Below the wheels of a solder feeder, the wire must enter a tube. If it jams, the tube pulls this part down and a switch must trip. Datum: top of the guiding boss, on the wire's axis; z up.

- Boss: bore 6.1 mm, from z −12 to 0.
- Tube fitting: M5 internal thread, 6.5 mm deep, below the boss. It is 9 mm across and ends the upward motion.
- Spring: outside 9 mm, inside 7.6 mm, 13 mm long, standing on the boss and lifting the part with 4.4 N.
- Downward stroke: 3 mm, with a firm stop.
- Switch feeler: its tip is 4.7 mm from the axis at z 12.7, and must be pressed down.
- The feeder's body lies 7 mm behind the axis.
- Wheels: 18 and 16.4 mm across, centres 8.5 mm either side of the axis at z 28.
- Wire 0.5 to 1.2 mm, cut ends arriving slightly bent.
- 600 pieces yearly.

Guide, stop, spring seat and switch trip are all round and share one axis, so this is a single turned piece. Brass C360 cuts cleanly and slides well in an aluminium or steel bore.

A 6 mm stem runs in the boss. At z 3 it steps up to 7.2 mm, which lands on the boss after 3 mm of stroke and also centres the spring. Above the spring a flange, 11.8 mm across, reaches 1.2 mm past the feeler's tip and still clears the body by 1.1 mm.

A nose 3.5 mm thick goes on up to z 21, 7 mm below the wheels' centres. There it has about 0.7 mm of air to the larger wheel. Its mouth opens to 3.1 mm at 60°, so it catches a bent end.

The bore is 1.6 mm. From below it is opened to 2 mm for 24 of the 39 mm, which shortens the fine drilling. The M5 thread has a relief groove at its root, so the fitting screws home.

CAD program (CadQuery, mm):

```python
"""Wire nozzle. Its funnel picks the wire up under the wheels, and it carries the tube's fitting. When the wire jams, the tube draws it down against its spring, and its flange trips a switch."""

import cadquery as cq

WIRE_HOLE = 1.6
OUTLET_ENDS = (-40, -28)
NOZZLE_D, NOZZLE_STOP, NOZZLE_FLANGE, NOZZLE_TIP, NOZZLE_THREAD, NOZZLE_BORE = 6, 7.2, (11.8, 1.5), 21, 6, (2, 24)
NOZZLE_NOSE, NOZZLE_FUNNEL, FUNNEL_ANGLE = 3.5, 3.1, 60
JAM, JAM_SPRING = 3, dict(wire=0.7, outer=9, active_coils=5, free_length=19, fitted_length=13)


def turned(profile):
    """Revolves a profile of (radius, z) points about z."""
    return cq.Workplane("XZ").polyline(profile).close().revolve(360, (0, 0, 0), (0, 1, 0))


NOZZLE_SEAT, NOZZLE_RIM = OUTLET_ENDS[0] - OUTLET_ENDS[1], (JAM_SPRING["fitted_length"], JAM_SPRING["fitted_length"] + NOZZLE_FLANGE[1])
NOZZLE_END = NOZZLE_SEAT - NOZZLE_THREAD
NOZZLE = [(0, NOZZLE_END), (2, NOZZLE_END), (2.5, NOZZLE_END + 0.5), (2.5, NOZZLE_SEAT - 1.5), (1.9, NOZZLE_SEAT - 1.5), (1.9, NOZZLE_SEAT), (NOZZLE_D / 2, NOZZLE_SEAT),
          (NOZZLE_D / 2, JAM), (NOZZLE_STOP / 2, JAM), (NOZZLE_STOP / 2, NOZZLE_RIM[0]), *((NOZZLE_FLANGE[0] / 2, z) for z in NOZZLE_RIM), (NOZZLE_NOSE / 2, NOZZLE_RIM[1]),
          (NOZZLE_NOSE / 2, NOZZLE_TIP), (0, NOZZLE_TIP)]

nozzle = (
    turned(NOZZLE)
    .faces(">Z").workplane().cskHole(WIRE_HOLE, NOZZLE_FUNNEL, FUNNEL_ANGLE)
    .faces("<Z").workplane().hole(*NOZZLE_BORE)
)

result = nozzle
```
